- A hand grip that works the release lever of a tanker coupler.
- It is held in two blocks on the lever, each 30 mm long, with hole centres 100.5 mm either side of the middle. The holes are drilled to suit this piece.
- The grip should lie about 135 mm in front of the blocks' middle and 54 mm above the holes, where one hand can squeeze it toward a carrying loop.
- On the way it passes outside a round collar: 90 mm radius near the blocks, 108 mm toward the mouth.
- Load: 100 N in the middle of the grip, acting 129 mm from the blocks' front faces.
- It must not slide out of the blocks either way, and must come off for repair.
- Used outdoors with wet gloves; 1,500 needed a year.

A single bent rod gives grip and both arms without a joint. I use 304 stainless, which needs no paint to chip where the hand rubs.

The load sets the diameter. Each arm carries 50 N at 129 mm, or 6.45 Nm. In 8 mm rod that is 128 MPa, under the 205 MPa yield of 304 even when annealed. A 6 mm rod would see about 300 MPa and bend.

Every bend has a 12 mm radius with a straight between, so the CNC bender needs one tool. The arms close in as they pass round the collar and meet in a shallow peak at the grip.

The first bend sits at the front face of each block and stops the rod from sliding through. Behind the block, a 2 mm cross hole in each end takes a split pin. The ends are chamfered by 0.5 mm to enter the holes.

The model, in OpenSCAD:

```openscad
// Bail. The origin lies midway between the blocks, 15 mm below the centres of their holes; the grip is toward -y and up is +z.

$fn = 96;

BLOCK_W = 30;
BAIL_D = 8;
BAIL_X = 100.5;
BAIL_Z = 15;
BAIL_BEND = 12;
BAIL_END = 21;
BAIL_CHAMFER = 0.5;
COTTER_D = 2;
BAIL_HALF = [[BAIL_X, BAIL_END, BAIL_Z], [BAIL_X, -16.5, BAIL_Z], [75, -81.5, 34.5], [48.5, -127, 62]];
BAIL = concat(
    BAIL_HALF,
    [[0, -136.5, 69]],
    [for (i = [len(BAIL_HALF) - 1:-1:0]) [-BAIL_HALF[i].x, BAIL_HALF[i].y, BAIL_HALF[i].z]]
);
COTTER_Y = (BLOCK_W + COTTER_D) / 2 - 0.1;

function unit(v) = v / norm(v);

// Stations along a bend at corner p, each [centre, direction, radius of the rod]
function bend(before, p, after) =
    let (
        t = unit(p - before),
        b = unit(after - p),
        n = unit(b - (b * t) * t),
        turn = acos(b * t),
        c = p - t * BAIL_BEND * tan(turn / 2) + n * BAIL_BEND,
        steps = ceil(turn * $fn / 360)
    )
    [for (k = [0:steps])
        let (a = turn * k / steps)
        [c + BAIL_BEND * (t * sin(a) - n * cos(a)), t * cos(a) + n * sin(a), BAIL_D / 2]];

// Circle of points square to the rod at one station
function ring(station) =
    let (
        t = station[1],
        u = unit(cross([0, 0, 1], t)),
        v = cross(t, u)
    )
    [for (i = [0:$fn - 1])
        let (a = 360 * i / $fn)
        station[0] + station[2] * (u * cos(a) + v * sin(a))];

last = len(BAIL) - 1;
start_dir = unit(BAIL[1] - BAIL[0]);
end_dir = unit(BAIL[last] - BAIL[last - 1]);

path = concat(
    [
        [BAIL[0], start_dir, BAIL_D / 2 - BAIL_CHAMFER],
        [BAIL[0] + start_dir * BAIL_CHAMFER, start_dir, BAIL_D / 2]
    ],
    [for (i = [1:last - 1]) each bend(BAIL[i - 1], BAIL[i], BAIL[i + 1])],
    [
        [BAIL[last] - end_dir * BAIL_CHAMFER, end_dir, BAIL_D / 2],
        [BAIL[last], end_dir, BAIL_D / 2 - BAIL_CHAMFER]
    ]
);

module bail() {
    n = $fn;
    rings = len(path);
    polyhedron(
        points = [for (station = path) each ring(station)],
        faces = concat(
            [[for (i = [0:n - 1]) i]],
            [for (k = [0:rings - 2], i = [0:n - 1])
                let (j = (i + 1) % n)
                each [
                    [k * n + i, (k + 1) * n + i, (k + 1) * n + j],
                    [k * n + i, (k + 1) * n + j, k * n + j]
                ]],
            [[for (i = [n - 1:-1:0]) (rings - 1) * n + i]]
        ),
        convexity = 6
    );
}

module cotter_holes() {
    for (x = [-BAIL_X, BAIL_X])
        translate([x, COTTER_Y, BAIL_Z])
            cylinder(d = COTTER_D, h = 2 * BAIL_D, center = true);
}

difference() {
    bail();
    cotter_holes();
}
```
